This is the pressure tube of a hydraulic cylinder that pushes a crawler's track sideways. It works at 160 bar and pushes with 31.4 kN. z is measured in mm from its rear end.

- A piston of 50 diameter and 27 length travels 150. It starts at z = 6; its seal sits 12 to 20 from its rear face.
- Rear: a welded-in base with a spigot of 50.5 diameter, 6 long.
- Front: a gland, its nose at z = 183, guided in the 50 bore and screwed in with M54 x 1.5 between z = 211 and 233. It takes the full push at the stroke's end.
- Two brazed port bosses at z = 11 and 186: 16 diameter, spigot 10 x 2, oil way 5.
- A valve saddle is welded on top, z = 33 to 133.
- The whole passes an opening 78 wide. 200 a year.

Four neighbours are welded or brazed on, so the tube is weldable S355. Cold-drawn tube of 60 mm outside diameter saves boring from solid. At 160 bar the 5 mm wall sees 16 x 50 / 10 = 80 MPa. At the gland's thread 3 mm is left, outside the seals; the push gives 31,400 / 537 = 58 MPa there.

Welding and brazing distort the bore, so it is honed after them. The hone can't reach a closed bottom, so the first 15 mm are bored to 50.6 mm. That relief also seats the base and holds the rear port. The piston's seal starts at z = 18, beyond it, and ends at z = 176, short of the front port. At work it never crosses a hole.

A cone leads from the thread into the bore, so that the seals enter it uncut. But on its way in the piston's seal crosses the front port, whose edge in the bore could nick it if left sharp. That edge is rounded to 0.5 mm from the open front, after honing, which would sharpen it again. Each boss has a flat seat and a 10.1 mm pocket that locates it for brazing.

The model, in FreeCAD:

```python
"""Barrel. z = 0 lies 26 mm behind the tube's rear end, so the brief's z is the program's less 26; x points up."""

import FreeCAD as App
import Part
from FreeCAD import Vector

STROKE = 150  # of the piston
BARREL_D = 60
CYL_BORE = 50
BARREL_START = 26
CHAMBER_FLOOR = 32
BARREL_END = 259
RUN_OUT_D = 50.6
RUN_OUT_Z = 41
PISTON_L = 27
PISTON_Z = CHAMBER_FLOOR + STROKE
GLAND_Z = PISTON_Z + PISTON_L
GLAND_LAND = 28
GLAND_M = 54
GLAND_THREAD = BARREL_END - GLAND_Z - GLAND_LAND
OIL_WAY, PORT_ZS = 5, (37, 212)
PORT_ROUND = 0.5  # on the front port's edge in the bore, which the piston's seal crosses on its way in; made after honing
BOSS_D = 16
BOSS_H = 18
BOSS_SEAT = 28.8
BOSS_SPIGOT_D, BOSS_SPIGOT, BRAZE_GAP = 10, 2, 0.1

X, Z = Vector(1, 0, 0), Vector(0, 0, 1)

# drawn in the YZ plane, which keeps the seam of the revolved faces clear of the ports
land, bore = BARREL_END - GLAND_THREAD, CYL_BORE / 2
profile = [(bore, RUN_OUT_Z + 1), (RUN_OUT_D / 2, RUN_OUT_Z), (RUN_OUT_D / 2, BARREL_START), (BARREL_D / 2, BARREL_START), (BARREL_D / 2, BARREL_END), (GLAND_M / 2, BARREL_END),
           (GLAND_M / 2, land), (bore + 1, land), (bore, land - 3)]  # 18 degree lead-in for the seals
points = [Vector(0, r, z) for r, z in profile]
barrel = Part.Face(Part.makePolygon(points + points[:1])).revolve(Vector(0, 0, 0), Z, 360)

for z in PORT_ZS:
    barrel = barrel.cut(Part.makeCylinder(BOSS_D / 2, BOSS_H, Vector(BOSS_SEAT, 0, z), X))
    barrel = barrel.cut(Part.makeCylinder((BOSS_SPIGOT_D + BRAZE_GAP) / 2, BOSS_SPIGOT, Vector(BOSS_SEAT - BOSS_SPIGOT, 0, z), X))
    barrel = barrel.cut(Part.makeCylinder(OIL_WAY / 2, BOSS_H, Vector(BOSS_SEAT - BOSS_H / 2, 0, z), X))

front_port = [e for e in barrel.Edges if abs(e.CenterOfMass.z - PORT_ZS[1]) < OIL_WAY]
port_edge = min(front_port, key=lambda e: e.CenterOfMass.x)  # its innermost edge lies in the bore
barrel = barrel.makeFillet(PORT_ROUND, [port_edge])

result = barrel
Part.show(result)
```
